Two ball bearings and a shaft seal are stacked on the slim Ø20 shaft that drives our robot's upper arm. This nut closes the stack from below and sets the bearings' preload. It carries no drive torque.

Datum is the lower bearing's underside. The bearing is 20 x 32, and its inner ring's face reaches out to Ø23.8. Its outer ring belongs to another shaft and turns separately. The shaft's thread is M19 x 0.75, fully formed from 2.5 to 7 mm below the datum; the tail under it is Ø18.

The nut is set on the bench. The stack then goes into a hollow shaft, where the nut turns in a room of Ø29 that ends 12 mm below the datum. Nobody can reach it there, so the preload must stay as set for years. The place is in air, beside greased bearings. 300 a year.

Once the stack is in its hollow shaft, nobody can retighten this nut, so it needs a lock as well as a fine thread. It is turned from 304, which does not rust beside the bearings, then threaded, notched and tapped.

It is 7 high, of which 4.5 engages the shaft's full thread: six turns at 0.75 pitch. The outside is Ø28, which leaves 0.5 all round in the Ø29 room.

A nose of Ø23 stands 1 mm proud. It bears only on the inner ring, whose face ends at Ø23.8, and keeps the nut's body off the outer ring and shields.

Four notches, 3.3 wide and 2 deep, take a hook spanner and still leave 2.5 mm of wall over the thread. Midway between two of them, an M3 hole takes a brass-tipped screw. It presses on the shaft's thread without damaging it. This locks by friction, not by shape, which is enough for a nut that carries no drive torque; threadlocker keeps the screw itself from working loose. The wall there is 4.5, so a screw 4 long stays below the rim.

The model, in FreeCAD:

```python
"""Inner lock nut."""

import FreeCAD as App
import Part
from FreeCAD import Vector

EDGE = 0.3

B6804 = (20, 32, 7)  # bore, outside, width
LOCK_NUT = (19, 28, 7)  # d, outside, high
NOTCH_W, NOTCH_DEPTH, NUT_LOCK_Z = 3.3, 2, -4  # four notches for a hook spanner; a brass-tipped screw between two of them keeps the preload set


def shoulders(bearing):
    """Diameters of a shaft's and a housing's shoulder that each touch one ring only."""
    bore, outside, _ = bearing
    step = round((outside - bore) * 0.28)
    return bore + step, outside - step


def notched_nut(b):
    """Its nose bears on a bearing's inner ring at z = 0."""
    (bore, outside, high), nose = LOCK_NUT, shoulders(b)[0]
    r = outside / 2
    section = Part.makePolygon([
        Vector(bore / 2, 0, -high),
        Vector(r - EDGE, 0, -high),
        Vector(r, 0, -high + EDGE),
        Vector(r, 0, -1 - EDGE),
        Vector(r - EDGE, 0, -1),
        Vector(nose / 2, 0, -1),
        Vector(nose / 2, 0, 0),
        Vector(bore / 2, 0, 0),
        Vector(bore / 2, 0, -high),
    ])
    nut = Part.Face(section).revolve(Vector(0, 0, 0), Vector(0, 0, 1), 360)

    # round-ended slot, centred on the rim
    w = NOTCH_W / 2
    inner, outer = r - NOTCH_DEPTH + w, r + NOTCH_DEPTH - w
    slot = Part.Wire([
        Part.LineSegment(Vector(inner, -w, 0), Vector(outer, -w, 0)).toShape(),
        Part.Arc(Vector(outer, -w, 0), Vector(outer + w, 0, 0), Vector(outer, w, 0)).toShape(),
        Part.LineSegment(Vector(outer, w, 0), Vector(inner, w, 0)).toShape(),
        Part.Arc(Vector(inner, w, 0), Vector(inner - w, 0, 0), Vector(inner, -w, 0)).toShape(),
    ])
    notch = Part.Face(slot).extrude(Vector(0, 0, -high))
    return nut.cut([notch.rotated(Vector(0, 0, 0), Vector(0, 0, 1), 90 * i) for i in range(4)])


blank, radius = notched_nut(B6804), LOCK_NUT[1] / 2
screw_hole = Part.makeCylinder(3 / 2, radius + 1, Vector(0, 0, NUT_LOCK_Z), Vector(1, 1, 0))

result = blank.cut(screw_hole)
Part.show(result)
```
